Between a gimbal's roll motor and the tube that carries the camera frame we need a flat adapter. Datum: the roll axis, with the tube along y.

The motor's face takes four M3 screws on a 16 mm circle, at 45° to y, with their heads on the tube's side. The tube is 22 mm across, and its axis lies 13 mm from your face on that side. Four clamp halves hold it, at y = ±27 and ±35, each 6 mm wide, with M3 screws at x = ±14.5. Wires run from the 7 mm bore of the motor's shaft into the tube.

Frame and camera weigh 1.1 kg, centred about 100 mm in front of the plate, and landings reach 3 g. It flies in salt spray. Make it light; 100 a year.

A hard landing gives 1.1 × 9.81 × 3 × 0.1 = 3.2 N m at the plate, about a line along the tube. Half goes to the clamps on each side, so the plate twists between motor and clamps. A section 39 mm wide and 2 mm thick sees 3 × 1,600 / (39 × 2²) = 31 MPa in shear. Carbon-epoxy sheet carries that at very little weight, and routing makes the whole piece in one clamping.

The outline is a plain rectangle of 39 × 78 mm with 4 mm corners. It leaves 3.4 mm of sheet beside the clamp screws and 2.4 mm beyond the last ones.

The tube's wall passes 2 mm from the plate, so the motor's screws need button heads, 1.65 mm high. An 8 mm hole in the middle keeps the wires off the cut edge above the shaft's 7 mm bore.

The model, in OpenSCAD:

```openscad
// Roll plate.

$fn = 96;

PLATE_T = 2;
M3_CLEAR = 3.2;
WIRE_HOLE = 8;
CLAMP_BOLT = 14.5;
GM_PCD = 16;
ROLL_CLAMPS = [-35, -27, 27, 35];

eps = 0.01;

module rounded_rectangle(w, h, r) {
    offset(r) square([w - 2 * r, h - 2 * r], center = true);
}

module hole(d) {
    translate([0, 0, -eps]) cylinder(d = d, h = PLATE_T + 2 * eps);
}

// The two screws of each clamp on a tube that runs along y.
module bolts_across(ys, x = 0) {
    for (y = ys, s = [-1, 1])
        translate([x + s * CLAMP_BOLT, y, 0]) children();
}

module gm_rotor_bolts() {
    for (k = [0:3])
        rotate([0, 0, 45 + 90 * k]) translate([GM_PCD / 2, 0, 0]) children();
}

difference() {
    linear_extrude(PLATE_T)
        rounded_rectangle(2 * CLAMP_BOLT + 10, 2 * ROLL_CLAMPS[3] + 8, 4);
    hole(WIRE_HOLE);
    gm_rotor_bolts() hole(M3_CLEAR);
    bolts_across(ROLL_CLAMPS) hole(M3_CLEAR);
}
```
